- Protects four cables where they enter the rear end of a metal sleeve in a robot's forearm.
- The sleeve turns 180° each way while the cables are clamped behind it, so they rub and twist at its mouth.
- Sleeve end: outside Ø20 k5, bore 18 mm, with 10 mm of its length free in front of a bearing.
- Cables: two of 6 mm and two of 5 mm. At assembly a 7 by 10 mm coupler must also pass, beside the other three.
- Beside it, 17 mm from the axis, lies the flat side of a motor.
- Must stay on without glue, and come off for service. Dry, 400 a year.

Cables that rub want a smooth, slippery edge, so this is acetal, turned from rod. It also grips the sleeve by its own spring.

A socket 7 mm deep and 19.7 mm wide goes over the 20 mm sleeve. It leaves 3 mm to the bearing, and a 0.5 mm chamfer starts it on.

That is 0.3 mm tight, and the bush needs it to stay on. Acetal held stretched loses about half its grip in time, which leaves 0.15 mm, and when the motor warms it by 40 °C it grows 0.07 mm more than the aluminium sleeve, which leaves 0.08 mm. A socket of 19.92 mm, only 0.08 mm tight, would keep 0.04 mm in time and come loose when warm. Hot air eases it on, and off for service.

The throat is 17.6 mm, narrower than the sleeve's 18 mm bore, so the cables lie on plastic and never on the metal edge. The coupler still passes beside three cables.

Behind the sleeve the bush runs on for 8 mm, and its mouth is rounded to 3.5 mm radius. The outside of 26 mm gives the wall of 4.2 mm that this radius needs, and clears the motor by 4 mm.

The model, in FreeCAD:

```python
"""Sleeve bush."""

import math
import FreeCAD as App
import Part
from FreeCAD import Vector

BEARINGS = {"6900": (10, 22, 6), "6704": (20, 27, 4), "6007": (35, 62, 14), "6814": (70, 90, 10)}
LEAD_IN = 0.5
BUSH = dict(outside=26, seat=BEARINGS["6704"][0] - 0.3, throat=17.6, grip=7, length=8, mouth=3.5)  # of acetal, on the sleeve's rear end; tight enough to hold after creep, and when warm

seat, r, throat = BUSH["seat"] / 2, BUSH["outside"] / 2, BUSH["throat"] / 2
grip, length, mouth = BUSH["grip"], BUSH["length"], BUSH["mouth"]

# Half section in the XZ plane, with the rounded mouth at the bottom of the throat
bend = mouth * (1 - math.sqrt(0.5))
mouth_arc = Part.Arc(
    Vector(throat, 0, -length + mouth),
    Vector(throat + bend, 0, -length + bend),
    Vector(throat + mouth, 0, -length),
).toShape()
sides = Part.makePolygon([
    Vector(throat + mouth, 0, -length),
    Vector(r, 0, -length),
    Vector(r, 0, grip),
    Vector(seat + LEAD_IN, 0, grip),
    Vector(seat, 0, grip - LEAD_IN),
    Vector(seat, 0, 0),
    Vector(throat, 0, 0),
    Vector(throat, 0, -length + mouth),
])
profile = Part.Face(Part.Wire([mouth_arc] + sides.Edges))

bush = profile.revolve(Vector(0, 0, 0), Vector(0, 0, 1), 360)

result = bush
Part.show(result)
```
